- What a technician pulls, with one hand, to release and withdraw a plug from a row of full ports.
- Datum: y = 0 at the tab's front face, cable toward +y; z = 0 on top of the steel ear that it is fixed to; mm.
- Ear: 0.25 thick, 11 wide, y = 0 to 2.2, with four slots 1.6 x 0.9 at 2.65 pitch.
- Rails under the tab: tops at z = -0.9, x = ±3 to ±4, to y = 5.6. Travel 3.
- Home stop: fixed faces at y = 0, x = ±3.1 to ±5.9, up to z = -0.45.
- Cable boot, 5.7 diameter, runs below on an axis at z = -4.8.
- Room: 14 wide; top below z = 0.65 near the cage; end within y = 66.
- Pull: usually 12 N, at most 30 N; 50 N in abuse.
- 0 to 70 °C. Yearly need: 200,000.

A flexible strap that also grips thin steel is best moulded straight onto it, in PA6. The nylon fills the ear's four slots, 5.1 mm² in all, so 50 N shears it at about 10 MPa even on one face.

The root is 1.3 thick. It covers the ear by about 0.5 above and below, runs on the rails with 0.1 play and meets the home stop. Two side legs reach down beside it, starting 0.5 behind the front face in their lower part so that the mould can shut off there.

The strap is 0.8 thick and flexible, 13.8 wide at the root and 9.6 behind its waist, with an oval window. It ends in a raised loop of 2.5 round bar, with a thicker grip 4.6 wide on the far side. The end is at y = 56.

The loop is the weak spot, and sets the bar's 2.5. In a 1.5 bar the far side would see about 34 MPa at 12 N, but about 86 MPa at 30 N and about 140 MPa at 50 N, beyond nylon's yield of about 80 MPa dry and 45 MPa moist. It would fail at the greatest pull as well as in abuse, where the stress is about three times what moist nylon bears. In the 2.5 bar, half of the 50 N acts on the 3.3 between grip and side. If the two ends of that length shared the bending evenly, as the figures for the 1.5 bar assume, it would be 25 x 3.3 / 2 = 41 N·mm, which over a section modulus of 1.53 mm³ makes about 27 MPa. But the loop's round sides turn too, so the end at the grip takes more: 25 N times the loop's mean distance outward from there, about 2.4, is 60 N·mm, or about 39 MPa, not far below moist nylon's 45. The loop's sides stay within the 14 width, at 13.8 over all, and arch only 1.8 above the near bar, as a higher arch bends more under the pull. The loop must still be tested.

The model, in FreeCAD:

```python
"""Pull tab."""

import FreeCAD as App
import Part
from FreeCAD import Vector

HEAD_L, HEAD_TOP = 10.4, 10.5
CAP_Z = 8.3
PLAY = 0.1
SLIDER_T = 0.25
SLIDER_TOP = 10
TAB_Y = HEAD_L  # the tab's front face, which meets the home stop
EAR_W, EAR_L, EAR_SLOT, EAR_SLOTS, EAR_PITCH = 11, 2.2, (1.6, 0.9), 4, 2.65  # keyed into the tab
TAB_W, STRAP_W, STRAP_T, WAIST_YS = 13.8, 9.6, 0.8, (24, 37)
TAB_AT = Vector(0, TAB_Y, SLIDER_TOP)  # the datum, in the plug's axes that the tab is drawn in before it is moved to its origin
ROOT_L, ROOT_T, LEG_L, LEG_T, LEG_Z = 2.9, 1.3, 3.9, 1.2, 6.3
LEG_GAP = 0.5  # the mould shuts off here, in front of the legs' lower part
WINDOW_Y, WINDOW_W, WINDOW_L = 25, 7.6, 23
LOOP_D = 2.5  # a 1.5 bar would yield at the greatest pull
LOOP_HALF = [(0, 57.6, 10.3), (4, 57.6, 10.3), (6, 57.5, 10), (6.3, 61.5, 13), (7, 66, 13), (2.5, 64.9, 11.3), (0, 64.9, 11.3)]  # poles of its middle line
STRAP_END = [(STRAP_W / 2, 58.5), (2.5, 57.7), (0, 57.6)]  # inside the loop's near bar
GRIP_W, GRIP_L, GRIP_H, GRIP_AT = 4.6, 3, 4.6, (64.9, 11.1)  # finger grip on the loop's far bar


def across(outline, width, x=0):
    """A side outline (y, z), extruded across."""
    points = [Vector(x - width / 2, y, z) for y, z in outline]
    return Part.Face(Part.makePolygon(points + points[:1])).extrude(Vector(width, 0, 0))


def slot(centre, length, width, along, depth):
    """A round-ended slot, its length along a unit vector, extruded by the vector depth."""
    end = along * (width / 2)
    edge = depth.cross(along).normalize() * (width / 2)
    run = along * ((length - width) / 2)
    a, b = centre - run, centre + run
    outline = [
        Part.LineSegment(a - edge, b - edge),
        Part.Arc(b - edge, b + end, b + edge),
        Part.LineSegment(b + edge, a + edge),
        Part.Arc(a + edge, a - end, a - edge),
    ]
    return Part.Face(Part.Wire([c.toShape() for c in outline])).extrude(depth)


waist_start = Vector(TAB_W / 2, WAIST_YS[0], HEAD_TOP)
waist_end = Vector(STRAP_W / 2, WAIST_YS[1], HEAD_TOP)
waist = Part.BSplineCurve()
waist.interpolate(Points=[waist_start, waist_end], InitialTangent=Vector(0, 1, 0), FinalTangent=Vector(0, 1, 0))
sides = Part.makePolygon(
    [waist_end]
    + [Vector(x, y, HEAD_TOP) for x, y in STRAP_END]
    + [Vector(0, TAB_Y, HEAD_TOP), Vector(TAB_W / 2, TAB_Y, HEAD_TOP), waist_start]
)
strap = Part.Face(Part.Wire(sides.Edges + [waist.toShape()])).extrude(Vector(0, 0, -STRAP_T))
strap = strap.fuse(strap.mirror(Vector(0, 0, 0), Vector(1, 0, 0))).removeSplitter()

window = Part.Ellipse(
    Vector(0, WINDOW_Y + WINDOW_L / 2, HEAD_TOP),
    Vector(-WINDOW_W / 2, WINDOW_Y, HEAD_TOP),
    Vector(0, WINDOW_Y, HEAD_TOP),
)
window = Part.Face(Part.Wire([window.toShape()])).extrude(Vector(0, 0, -STRAP_T))

root = Part.makeBox(TAB_W, ROOT_L, ROOT_T, Vector(-TAB_W / 2, TAB_Y, HEAD_TOP - ROOT_T))
tab = strap.cut(window).fuse(root)

for side in (-1, 1):
    tab = tab.fuse(
        across([(TAB_Y, HEAD_TOP), (TAB_Y, CAP_Z), (TAB_Y + LEG_GAP, CAP_Z), (TAB_Y + LEG_GAP, LEG_Z), (TAB_Y + LEG_L - PLAY, LEG_Z), (TAB_Y + LEG_L, HEAD_TOP)],
               LEG_T, side * (TAB_W - LEG_T) / 2)
    )
tab = tab.removeSplitter()

middle = Part.BezierCurve()
middle.setPoles([Vector(*p) for p in LOOP_HALF])
bar = Part.Circle(Vector(*LOOP_HALF[0]), Vector(1, 0, 0), LOOP_D / 2)
loop = Part.Wire([middle.toShape()]).makePipeShell([Part.Wire([bar.toShape()])], True, False)
loop = loop.fuse(loop.mirror(Vector(0, 0, 0), Vector(1, 0, 0)))

grip = slot(Vector(-GRIP_W / 2, *GRIP_AT), GRIP_H, GRIP_L, Vector(0, 0, 1), Vector(GRIP_W, 0, 0))

ear = Part.makeBox(EAR_W, EAR_L, SLIDER_T, Vector(-EAR_W / 2, TAB_Y, SLIDER_TOP - SLIDER_T))
for i in range(EAR_SLOTS):
    at = Vector((i - (EAR_SLOTS - 1) / 2) * EAR_PITCH, TAB_Y + EAR_L / 2, SLIDER_TOP)
    ear = ear.cut(slot(at, *EAR_SLOT, Vector(1, 0, 0), Vector(0, 0, -SLIDER_T)))

result = tab.fuse(loop).fuse(grip).cut(ear).removeSplitter().translated(TAB_AT * -1)
Part.show(result)
```
